- Magnet body of a spring-closed 24 V brake: it carries the coil and six springs and pulls a steel armature over 0.15 mm.
- Datum: the shield's floor, z rearwards. The shield has a 36 mm bore and, in its floor, a 19 mm centring hole 1.5 mm deep. A 9.97 mm shaft runs through.
- Coil: 17.7 mm inside, 25.3 outside, 12.4 high. Its leads leave in a nose 2.8 mm square at 15°, z = 6, out to radius 16.5. Their grommet in the shield's wall reaches in to radius 17.3.
- Springs: 2.4 mm across, 10.15 long when fitted, 8 N each.
- Three M2 screws at radius 15 (0°, 120°, 240°) hold the brake to the floor. On them sit spacers 3.44 mm across and 6.45 long, which carry a plate 4.95 mm above the pole face.
- At radius 16.9, 2 mm rods pass at 60°, 180°, 300° and -20°.
- Pole face no higher than z = 16.2: at 16.35 the plate, 1.9 mm thick, meets the stator. 3,000 a year.

The body is the iron path of the magnet, so it needs soft, low-carbon steel. Free-cutting 11SMnPb30 serves, and there is much to cut. It is turned, milled, ground on the pole face and zinc-plated.

It stands 16 mm high. The coil groove, 17.5 to 25.5 mm across, is 12.8 mm deep and leaves a 3.2 mm base. At the groove's inner edge the base offers 2π × 8.75 × 3.2 = 176 mm² to the flux, more than the 152 mm² of the inner pole, so it does not throttle it.

The leads' slot is 3 mm wide and open to the pole face, so the coil drops in with its leads attached.

Six pockets, 2.6 mm across and 10 mm deep, hold the springs. Between them, counterbores 1.5 mm deep seat the spacers. Four outer grooves pass the rods. An 18.94 mm pilot centres the body, and its 34.4 mm outside stays clear of the shield and, by 0.1 mm, of the leads' grommet.

CAD program (build123d, mm):

```python
"""Brake body."""

import math
from build123d import *

BORE_D = 36
Z_FLANGE = 14
SHIELD_L = 22
Z_TUBE = Z_FLANGE + SHIELD_L
LEAD_IN = 0.3
PLAY = 0.06
M2_HOLE = 2.2
TIE_ANGLES = (60, 180, 300)
DOWEL_ANGLE = 20
PASSING = (*TIE_ANGLES, -DOWEL_ANGLE)  # the rods that run past the body: three tie screws and a dowel
BRAKE_WAY = 15
OUTLET_DEPTH = 3
OUTLET_FLOOR = 1.6
Z_BRAKE_WAY = Z_TUBE - OUTLET_DEPTH
Z_BRAKE, BRAKE_PILOT_D, BRAKE_PILOT_L = 27, 19, 1
BRAKE_D, BRAKE_BORE, BRAKE_L = 34.4, 10.6, 16
PASS_D, PASS_FLOOR = 3, 15.7  # grooves for the tie screws and the dowel
GROOVE_ID = 17.5
GROOVE_OD = 25.5
GROOVE_L = 12.8
LEAD_SLOT = 3
BRAKE_R = 15
BRAKE_ANGLES = (0, 120, 240)
SPRING_ANGLES = tuple(range(30, 360, 60))
POCKET_D = 2.6
POCKET_L = 10
SPACER_HOLE, SPACER_SEAT = 3.5, 1.5


def polar(r, angle):
    return r * math.cos(math.radians(angle)), r * math.sin(math.radians(angle))


def broken(points):
    """A contour of (radius, z) with the corners chamfered that carry a third number."""
    out = []
    for before, p, after in zip(points[-1:] + points[:-1], points, points[1:] + points[:1]):
        if len(p) == 2:
            out.append(p)
            continue
        for q in (before, after):
            part = p[2] / math.dist(p[:2], q[:2])
            out.append((p[0] + (q[0] - p[0]) * part, p[1] + (q[1] - p[1]) * part))
    return out


def half_section(outside, inside=None):
    """The sketch to revolve: both contours run from the lower end to the upper."""
    inside = inside or [(0, outside[0][1]), (0, outside[-1][1])]
    with BuildSketch(Plane.XZ) as section:
        Polygon(*broken(outside + inside[::-1]), align=None)
    return section.sketch


def ring_of(r, angles, z=0):
    return [Location((*polar(r, a), z), (0, 0, a)) for a in angles]


UP, DOWN = (Align.CENTER, Align.CENTER, Align.MIN), (Align.CENTER, Align.CENTER, Align.MAX)
R_BORE = BORE_D / 2
BRAKE_OUT = [((BRAKE_PILOT_D - PLAY) / 2, -BRAKE_PILOT_L, LEAD_IN), ((BRAKE_PILOT_D - PLAY) / 2, 0), (BRAKE_D / 2, 0, LEAD_IN), (BRAKE_D / 2, BRAKE_L)]
BRAKE_IN = [(BRAKE_BORE / 2, -BRAKE_PILOT_L, LEAD_IN), (BRAKE_BORE / 2, BRAKE_L, LEAD_IN)]

with BuildPart() as body:
    revolve(half_section(BRAKE_OUT, BRAKE_IN), Axis.Z)
    with Locations(*ring_of(PASS_FLOOR + PASS_D / 2, PASSING)):
        Cylinder(PASS_D / 2, BRAKE_L, align=UP, mode=Mode.SUBTRACT)
    with BuildSketch(Plane.XY.offset(BRAKE_L)):
        Circle(GROOVE_OD / 2)
        Circle(GROOVE_ID / 2, mode=Mode.SUBTRACT)
    extrude(amount=-GROOVE_L, mode=Mode.SUBTRACT)
    with Locations(*ring_of(BRAKE_R, SPRING_ANGLES, BRAKE_L)):
        Cylinder(POCKET_D / 2, POCKET_L, align=DOWN, mode=Mode.SUBTRACT)
    with Locations(*ring_of(BRAKE_R, BRAKE_ANGLES, BRAKE_L)):
        CounterBoreHole(M2_HOLE / 2, SPACER_HOLE / 2, SPACER_SEAT)
    with Locations(*ring_of(GROOVE_OD / 2 - 1, [BRAKE_WAY], Z_BRAKE_WAY - OUTLET_FLOOR - Z_BRAKE)):
        Box(R_BORE, LEAD_SLOT, BRAKE_L, align=(Align.MIN, Align.CENTER, Align.MIN), mode=Mode.SUBTRACT)

result = body.part
```
